- Small pinion of a servo's second gear. It also has to keep its own wheel from tilting.
- Z = 0 at its lower end, on the pin's axis.
- Fixed pin: hardened, 1.5 mm, through the whole length.
- End faces: a moulded tower at Z -0.1 and the cover at Z 6.0.
- Its wheel: brass, seated at Z 0 to 2.5 in a hole with eleven slots 3.5 across and a 2.9 pilot. That wheel's own teeth hang lower, at Z -3.05 to -1.85, and are pushed sideways with 20 N.
- Drives a case-hardened wheel: module 0.3, 49 teeth, 20°, shift -0.4, axis 9.0 away, Z 3.3 to 5.1.
- At stall: 0.132 N m, 85 N sideways.
- About 640 rpm, in grease. 50,000 a year.

Tilt sets the length. The wheel's teeth hang below the pinion, so their side push tries to tip it. The bore therefore uses the whole space between tower and cover, 5.9 mm, with 0.1 mm free at each end.

Eleven teeth at module 0.3 carry 0.132 / 0.00165 = 80 N on a 1.8 mm contact, about 560 MPa at the root before allowing for the thin rim. The partner is hard steel too, so I choose 16MnCr5, hobbed and case-hardened.

The bore is too fine for our shop to grind after hardening. It is drilled and reamed to 1.54 mm, 0.01 mm wider than the normal running fit, to allow for movement in the quench. Between bore and tooth roots 0.63 mm of steel remains.

The lower 2.5 mm is turned down to stubs, which are ground to 3.51 mm after hardening. Their flanks key into the brass wheel, with 0.01 mm of press at the tips. The full teeth above form the shoulder.

The model, in CadQuery:

```python
"""Second pinion. It reaches from the tower to the cover, so that its long bore keeps the hat wheel upright."""

from math import acos, cos, pi, radians, sin, tan
import cadquery as cq

EDGE_BREAK = 0.15


class Gear:
    def __init__(self, module, teeth, shift, backlash=0):
        self.module, self.teeth, self.shift, self.backlash = module, teeth, shift, backlash


PRESSURE_ANGLE = 20
SMALL_PINION = Gear(0.3, 11, 0.4)


def tip_d(gear):
    return gear.module * (gear.teeth + 2 + 2 * gear.shift)


def root_d(gear):
    return gear.module * (gear.teeth - 2.5 + 2 * gear.shift)


SECOND_PIN_D = 1.5
PIN_SLIP = 0.03
QUENCH_PLAY = 0.01  # the second pinion's bore is too fine to grind, and is left this much wider for the quench
SECOND_BORE = SECOND_PIN_D + PIN_SLIP + QUENCH_PLAY


class Seat:
    def __init__(self, d, pilot_d, length, press):
        self.d, self.pilot_d, self.length, self.press = d, pilot_d, length, press


SECOND_SEAT = Seat(3.5, 2.9, 2.5, 0.01)
SECOND_PINION_FACE = 3.4


def turned(*points):
    """A half section, as (diameter, height) points, revolved about Z."""
    section = cq.Workplane("XZ").polyline([(d / 2, z) for d, z in points]).close()
    return section.revolve(360, (0, 0, 0), (0, 1, 0))


def toothed(gear):
    """An involute gear's outline, with a tooth on +X."""
    angle = radians(PRESSURE_ANGLE)
    base, root, tip = gear.module * gear.teeth * cos(angle) / 2, root_d(gear) / 2, tip_d(gear) / 2
    pitch = 2 * pi / gear.teeth

    def polar(r, a):
        return r * cos(a), r * sin(a)

    def flank(r, side, tooth):
        roll = acos(min(base / r, 1))
        half = (pi / 2 + 2 * gear.shift * tan(angle) - gear.backlash / gear.module) / gear.teeth + tan(angle) - angle - tan(roll) + roll
        return polar(r, tooth * pitch + side * half)

    radii = [base + (tip - base) * (k / 4) ** 1.5 for k in range(5)]
    outline = cq.Workplane("XY").moveTo(*flank(root, -1, 0))
    for tooth in range(gear.teeth):
        outline = (
            outline.lineTo(*flank(base, -1, tooth))
            .spline([flank(r, -1, tooth) for r in radii[1:]], includeCurrent=True)
            .threePointArc(polar(tip, tooth * pitch), flank(tip, 1, tooth))
            .spline([flank(r, 1, tooth) for r in radii[-2::-1]], includeCurrent=True)
            .lineTo(*flank(root, 1, tooth))
            .threePointArc(polar(root, (tooth + 0.5) * pitch), flank(root, -1, tooth + 1))
        )
    return outline.close()


gear = SMALL_PINION
face = SECOND_PINION_FACE
seat = SECOND_SEAT
bore = SECOND_BORE

full, length = tip_d(gear) + 1, seat.length + face
stub = seat.d + seat.press
blank = turned(
    (bore + EDGE_BREAK, 0),
    (stub - 2 * EDGE_BREAK, 0),
    (stub, EDGE_BREAK),
    (stub, seat.length),
    (full, seat.length),
    (full, length),
    (bore, length),
    (bore, EDGE_BREAK / 2),
)

result = toothed(gear).extrude(length).intersect(blank)
```
